Carries the coil of a door magnet and the two pins where its wires are joined.

Datum: centre of the magnet's front; x along, y inward, z across.
- Slides from the front over an iron leg 105 mm long and 9 mm wide, into slots reaching z ±10, between y 1.2 and y 14.2.
- Coil: 432 turns, 0.3 mm over the enamel, machine wound, with 0.1 mm of tape on top. The inner wire end must get out without crossing the turns.
- Two knurled pins, 1.2 mm across, at x 60.5 and 65.5, z 0. They are pressed in after winding along −y, with the underside of their heads at y 15.3.
- Resin is then cured round everything; it ends at x 68.6 and y 18.6.
- It insulates a 12 V coil that stays on continuously, in rooms up to 55 °C.
- 50,000 a year.

The wire needs the room, so the walls are kept thin: 0.8 to 1 mm along the tube's sides and in the flanges. PBT-GF30 is stiff at that thickness and stands a warm coil. Two slides form the winding channel, and the mould halves form the slot for the leg.

The channel is 11 mm wide at its root and about 4 mm deep. Twelve layers of 36 turns take 10.8 × 3.6 mm. The tube's ends are crowned by 0.3 mm and its corners rounded, so that the wire lies tight.

The leg's slot measures 105.6 × 9.4 mm at the front and widens backward with 0.6° of draft. The flanges are 19.4 mm wide, 0.3 mm clear of the iron on each side.

A 1 mm slot in the rear flange lets the inner wire end out. Beside it a lug, 7 mm wide and 2 mm thick, grips the pins in 1.19 mm holes.

CAD program (CadQuery, mm):

```python
"""Bobbin."""

import cadquery as cq
from math import radians, tan

DEPTH = 20.5
WALL = 1.5
INNER_D = DEPTH - WALL
POLE_L = 105
MIDDLE_LEG, YOKE, SHOULDER_Y = 9, 4.8, 1.2          # the legs widen under the potting
WINDOW_FLOOR = INNER_D - YOKE
BOBBIN_WALL, BOBBIN_FRONT, DRAFT = 0.9, SHOULDER_Y, 0.6
BOBBIN_PLAY, BOBBIN_END_PLAY = 0.2, 0.3                                 # at the milled sides and sawn ends of the leg
TUBE_L, TUBE_W, TUBE_CROWN = POLE_L + 2.8, MIDDLE_LEG + 2.3, 0.3
FLANGE_L, FLANGE_W, FLANGE_R = POLE_L + 11.5, 19.4, 4
LUG_END = 67
LUG_W = 7
LUG_T = 2
START_SLOT, START_SLOT_Z = 1, -4.5                                      # leads the start of the wire out
COIL_BUILD = 3.9
BOBBIN_H = WINDOW_FLOOR - BOBBIN_FRONT
LUG_Y = WINDOW_FLOOR - BOBBIN_WALL
COIL_Y = (BOBBIN_FRONT + WINDOW_FLOOR) / 2
COIL_W = BOBBIN_H - 2 * BOBBIN_WALL - FLANGE_W * tan(radians(DRAFT))
TERMINAL_D = 1.2
TERMINAL_GRIP = 0.01
TERMINAL_X, TERMINAL_PITCH = 63, 5
TERMINAL_XS = (TERMINAL_X - TERMINAL_PITCH / 2, TERMINAL_X + TERMINAL_PITCH / 2)


def depth_plane(y):
    """A plane parallel to the poles, y into the body; it extrudes toward the front."""
    return cq.Workplane("XZ", origin=(0, y, 0))


def bobbin_tube():
    """The outside of the bobbin's tube, crowned at its ends for the wire."""
    x, z = TUBE_L / 2, TUBE_W / 2
    return (
        depth_plane(WINDOW_FLOOR)
        .moveTo(-x, -z)
        .lineTo(x, -z)
        .threePointArc((x + TUBE_CROWN, 0), (x, z))
        .lineTo(-x, z)
        .threePointArc((-x - TUBE_CROWN, 0), (-x, -z))
        .close()
        .extrude(BOBBIN_H)
        .edges("|Y")
        .fillet(BOBBIN_WALL)
    )


def bobbin_outside():
    """The room that the wound bobbin takes, with the lug for the terminals."""
    flanges = (
        depth_plane(WINDOW_FLOOR)
        .rect(FLANGE_L, FLANGE_W)
        .extrude(BOBBIN_H)
        .edges("|Y")
        .fillet(FLANGE_R)
    )
    lug = (
        depth_plane(LUG_Y)
        .center(TUBE_L / 2, 0)
        .rect(LUG_END - TUBE_L / 2, LUG_W, centered=(False, True))
        .extrude(-LUG_T)
        .edges("|Y")
        .fillet(LUG_T / 2)
    )
    return flanges.union(lug)


narrow, wide, z = COIL_W / 2, BOBBIN_H / 2 - BOBBIN_WALL, FLANGE_W / 2

# the winding channel opens toward the edges of the flanges
channel = (
    cq.Workplane("YZ", origin=(0, COIL_Y, 0))
    .polyline([(narrow, 0), (wide, z), (-wide, z), (-narrow, 0), (-wide, -z), (wide, -z)])
    .close()
    .extrude(FLANGE_L / 2, both=True)
)
start_slot = (
    depth_plane(WINDOW_FLOOR)
    .center(TUBE_L / 2 + TUBE_CROWN, START_SLOT_Z)
    .rect(2 * COIL_BUILD, START_SLOT, centered=(False, True))
    .extrude(BOBBIN_H / 2)
)

# room for the leg, drafted wider toward the window floor
leg_l, leg_w = POLE_L + 2 * BOBBIN_END_PLAY, MIDDLE_LEG + 2 * BOBBIN_PLAY
widening = 2 * BOBBIN_H * tan(radians(DRAFT))
leg_room = (
    depth_plane(BOBBIN_FRONT)
    .rect(leg_l, leg_w)
    .workplane(offset=-BOBBIN_H)
    .rect(leg_l + widening, leg_w + widening)
    .loft(ruled=True)
)
terminal_holes = (
    depth_plane(LUG_Y)
    .pushPoints([(x, 0) for x in TERMINAL_XS])
    .circle((TERMINAL_D - TERMINAL_GRIP) / 2)
    .extrude(-LUG_T)
)

result = (
    bobbin_outside()
    .cut(channel)
    .cut(start_slot)
    .union(bobbin_tube())
    .cut(leg_room)
    .cut(terminal_holes)
)
```
